- Fills the gap between a flat steel plate above and a torch slide hung below it.
- Datum: the middle one of three M6 screws that pass through from plate to slide; the others are 66 to each side.
- Gap: 16, faces parallel.
- Slide's top: 175 long, from 61 ahead of the screw line to 6 behind it.
- The plate's rear edge is 7 behind the screw line. Hoses sweep past from 75 ahead of it.
- Slide and torch weigh about 6 kg, mostly ahead of the screws. The torch may be knocked from below.
- All of it turns with a welding head, so weight counts.
- 20 a year.

The screws stand in one line, so this block has to stop the slide from rocking about them. It reaches 43 ahead of the line and 7 behind.

The hanging weight pulls the front down and presses on the rear. There the lever is only 6, to the slide's back edge. The moment of some 3.7 N m (6 kg, about 63 ahead) therefore puts about 0.2 kN on each screw, which M6 preload covers easily. A knock from below presses on the front edge, with a lever of 43.

The block is 166 x 50 x 16, just short of the slide at both ends and clear of the hoses. Both large faces are milled, because their parallelism sets the torch upright.

In 6061 it weighs 0.36 kg; steel would be a kilogram on a turning head. Three plain 6.6 holes pass the screws, and 3.7 of metal remains behind each.

The part in build123d (millimetres):

```python
"""Slide spacer."""

from build123d import *

def grid(dx, dy, nx=2, ny=2, at=(0, 0)):
    """A centred rectangular pattern."""
    return [(at[0] + (i - (nx - 1) / 2) * dx, at[1] + (k - (ny - 1) / 2) * dy) for i in range(nx) for k in range(ny)]


CLEARANCE = {3: 3.4, 4: 4.5, 5: 5.5, 6: 6.6, 8: 9, 10: 11, 12: 13.5, 16: 17.5}
SPINDLE_Z = 1690
TURN_PLATE_T = 12
SLIDE_X = 87.5
SLIDE_L = 175
SLIDE_Z = 1616
SLIDE_H = 92
SLIDE_SCREWS = grid(66, 0, 3, 1, (SLIDE_X, 111))


def up(x=0, y=0, z=0):
    return Location((x, y, z))


HIGH = (Align.CENTER, Align.CENTER, Align.MAX)
CUT = Mode.SUBTRACT


def pad(w, h, t, place=Location(), r=0, mode=Mode.ADD):
    """A rectangle, with corners of radius r, extruded from a face."""
    with BuildSketch(Plane(place)) as outline:
        RectangleRounded(w, h, r) if r else Rectangle(w, h)
    extrude(outline.sketch, t, dir=Plane(place).z_dir, mode=mode)


def holes(places, d, depth):
    with Locations(places):
        Cylinder(d / 2, depth, align=HIGH, mode=CUT)


def clearance(places, m, depth):
    holes(places, CLEARANCE[m], depth)


with BuildPart() as part:
    height = SPINDLE_Z - TURN_PLATE_T - SLIDE_Z - SLIDE_H / 2
    pad(SLIDE_L - 9, 50, height, up(0, -18))
    clearance([up(x - SLIDE_X, 0, height) for x, y in SLIDE_SCREWS], 6, height)

result = part.part
```
